- Needed: 120 a year, two per vehicle, one for each side.
- Job: the lowest side member of a bolted chassis. It joins floor, cross members and wheel mountings.
- Datum: mid-length, on the floor's top face. The chassis is 970 long.
- Above: cross members 50.8 wide, centred at y = ±459.6, their undersides 50.8 over the floor.
- Below: the floor, fixed at y = ±85, ±255 and ±425.
- Outer face: a wheel plate centred at each axle, y = ±252, fixed at 42 and 64 either side of the axle, 25.4 up. One M6 screw of each wheel bearing housing enters from inside the rail at y = ±252, 23.5 up.
- A removable cover needs M6 threads at y = ±130, 39.5 up.
- A chain runs 62 inboard of the outer face.
- Load: about 1,000 N midway between the axles.
- Wet and muddy.

The 50.8 mm height between floor and cross members is that of 2 inch square tube, so I saw the rail from stock 6063-T6 with a 1.5 mm wall. If this rail carried the 1,000 N alone over the 504 mm between axles, it would see 126 N m, or 27 MPa. The thin wall is enough, and the rail weighs under 0.8 kg.

A closed tube hides its screws, so access decides the holes. The corner screws pass up through 6.6 mm holes in the top wall, with 13 mm key holes below them. The bearing housing's screw has its head inside the tube, against the outer wall, and is reached through a 13 mm hole in the inner wall.

Blind rivets in 5.2 mm holes hold floor and wheel plates from one side. Two 9 mm holes take rivet nuts for the cover. Each hole goes through one wall only, and all are drilled in a jig.

The part in CadQuery (millimetres):

```python
"""Lower rail. Its origin is at mid-length on the tube's centre line, 25.4 over the floor's top face; +x points outward, z up."""

import cadquery as cq

SKIN_T = 1.52
TUBE = 50.8
TUBE_WALL = 1.5
M6_HOLE = 6.6
RIVET_HOLE = 5.2
RIVET_NUT_D = 9
LENGTH = 970
GROUND_CLEARANCE = 140
MID = LENGTH / 2
FLOOR_Z = GROUND_CLEARANCE + SKIN_T
LOWER_Z, UPPER_Z = (FLOOR_Z + TUBE * (k + 0.5) for k in (0, 3))
FRAME_TOP = UPPER_Z + TUBE / 2
FRAME_MID_Z = (FLOOR_Z + FRAME_TOP) / 2
CORNER_Y = MID - TUBE / 2
FLOOR_RIVETS_Y = (-425, -255, -85, 85, 255, 425)  # from the middle
KEY_ACCESS = 13
WEB_RIVETS_Y = (-64, -42, 42, 64)
COVER_SCREWS = [(y, z) for y in (-130, 130) for z in (181, 303)]
TYRE_D = 410
WHEELBASE = 504
AXLE_Z, AXLES_Y = TYRE_D / 2, (MID - WHEELBASE / 2, MID + WHEELBASE / 2)
HOUSING_CIRCLE = 80
SIDES = (1, -1)


def holes(plane, offset, places, d, depth=3):
    """Drills through the one wall at offset from the plane."""
    return (
        cq.Workplane(plane)
        .workplane(offset=offset)
        .pushPoints(places)
        .circle(d / 2)
        .extrude(depth, both=True)
    )


RAIL_RIVETS_Y = [y - MID + u for y in AXLES_Y for u in WEB_RIVETS_Y]

# the lowest screw of each bearing housing, and the way to it
screw_z = AXLE_Z - HOUSING_CIRCLE / 2 - LOWER_Z
housing_screws = [(y - MID, screw_z) for y in AXLES_Y]

result = (
    cq.Workplane("XZ")
    .rect(TUBE, TUBE)
    .rect(TUBE - 2 * TUBE_WALL, TUBE - 2 * TUBE_WALL)
    .extrude(MID, both=True)
    .cut(holes("XY", TUBE / 2, [(0, s * CORNER_Y) for s in SIDES], M6_HOLE))
    .cut(holes("XY", -TUBE / 2, [(0, s * CORNER_Y) for s in SIDES], KEY_ACCESS))
    .cut(holes("XY", -TUBE / 2, [(0, y) for y in FLOOR_RIVETS_Y], RIVET_HOLE))
    .cut(holes("YZ", TUBE / 2, [(y, 0) for y in RAIL_RIVETS_Y], RIVET_HOLE))
    .cut(holes("YZ", TUBE / 2, [(y, z - LOWER_Z) for y, z in COVER_SCREWS if z < FRAME_MID_Z], RIVET_NUT_D))
    .cut(holes("YZ", TUBE / 2, housing_screws, M6_HOLE))
    .cut(holes("YZ", -TUBE / 2, housing_screws, KEY_ACCESS))
)
```
